A small steel bracket on the back of a finger tries to tip with a couple of up to 0.19 N m when its air bellows push, and this plate spreads that couple over the glove's cloth. The bracket's foot is 9 mm wide and 1 mm thick; its flat part runs from 2.8 to 12.2 mm from the post's eye, where the next post may rise, and the cloth's crown lies 0.35 mm below its underside, because a polyester tape 6 mm wide and 0.5 mm thick is stitched in under the foot and dents the cloth. Plate and foot are sewn down together with six turns of thread, 1 mm wide and 0.4 mm thick, through 1.5 mm holes at 5.6 and 9.4 mm from the eye, 3.6 mm apart; hands brush over the top, and 30,000 plates are needed a year.

The foot alone would press on a strip 9 mm wide. A plate 13 mm wide, with skirts 1.7 mm thick that reach down past the foot to the cloth, shares the load with it.

At 30,000 a year it is injection moulded. ABS is stiff and takes a smooth surface from a polished mould. The channel, the holes and the thread grooves all open up or down, so a plain two-plate mould is enough. Without draft, the outside walls, the channel's sides, the holes and the grooves would drag as the plate leaves the mould. So they have 1° each, which moves a wall by no more than 0.05 mm over the plate's height of 2.85 mm. The outside narrows toward the top. The channel widens downward, and the holes and grooves upward, each from the size that foot and thread need.

The plate is 9.4 mm long and so covers just the flat of the foot. The channel is at least 9.6 mm wide, with 0.3 mm of play or more on each side, under a 1.5 mm roof. Grooves 0.4 mm deep sink the thread flush, where hands can't wear it. The top edge is rounded to 0.5 mm and the corners to 1.5 mm.

The model, in build123d:

```python
"""Base plate 15."""

from functools import cache
from build123d import *

TAPE_T = 0.5
SEAT = 0.15 - TAPE_T  # crown of the cloth, which the tape dents
SHEET = 1
LEGS = 9
STITCH_D, STITCH_PITCH, STITCH_X = 1.5, 3.6, 5.6  # near each end, plate, foot, tape and glove are stitched through like a button
STITCH_W, STITCH_T = 1, 0.4  # the bundle of six turns of thread in a pair of holes, sunk in the plate
PLATE_W, PLATE_T, PLATE_END, PLATE_R, PLATE_EDGE = 13, 1.5, 2.8, 1.5, 0.5  # a flat, stiff plate covers each foot from post to post
PLATE_PLAY = 0.3  # beside the foot, which lies in a channel of its underside
PLATE_DRAFT = 1  # degrees; channel, holes and grooves widen by it from the size that foot and thread need


def stitch_rows(span):
    """Where a foot and its base plate have a pair of holes."""
    return [-STITCH_X, STITCH_X - span]


@cache
def make_base_plate(span):
    top = SHEET + PLATE_T
    with BuildPart() as part:
        with BuildSketch(Plane.XY.offset(SEAT)), Locations((-span / 2, 0)):
            RectangleRounded(span - 2 * PLATE_END, PLATE_W, PLATE_R)
        extrude(amount=top - SEAT, taper=PLATE_DRAFT)
        fillet(part.faces().sort_by(Axis.Z)[-1].edges(), PLATE_EDGE)
        roof, side = LEGS / 2 + PLATE_PLAY, Vector(0, -top).rotate(Axis.Z, PLATE_DRAFT)  # half the channel's roof, and the way down from its edge
        with BuildSketch(Plane.YZ) as channel:
            Polygon((roof, SHEET), (-roof, SHEET), (-roof - side.X, SHEET + side.Y), (roof + side.X, SHEET + side.Y), align=None)
            fillet(channel.vertices(), PLATE_PLAY)
        extrude(amount=-span, mode=Mode.SUBTRACT)
        with BuildSketch(Plane.XY.offset(SHEET)), Locations(*[(x, 0) for x in stitch_rows(span)]), GridLocations(0, STITCH_PITCH, 1, 2):
            Circle(STITCH_D / 2)
        extrude(amount=PLATE_T, taper=-PLATE_DRAFT, mode=Mode.SUBTRACT)
        with BuildSketch(Plane.XY.offset(top - STITCH_T)), Locations(*[(x, 0) for x in stitch_rows(span)]):
            Rectangle(STITCH_W, STITCH_PITCH)
        extrude(amount=STITCH_T, taper=-PLATE_DRAFT, mode=Mode.SUBTRACT)
    return part.part


result = make_base_plate(15)
```
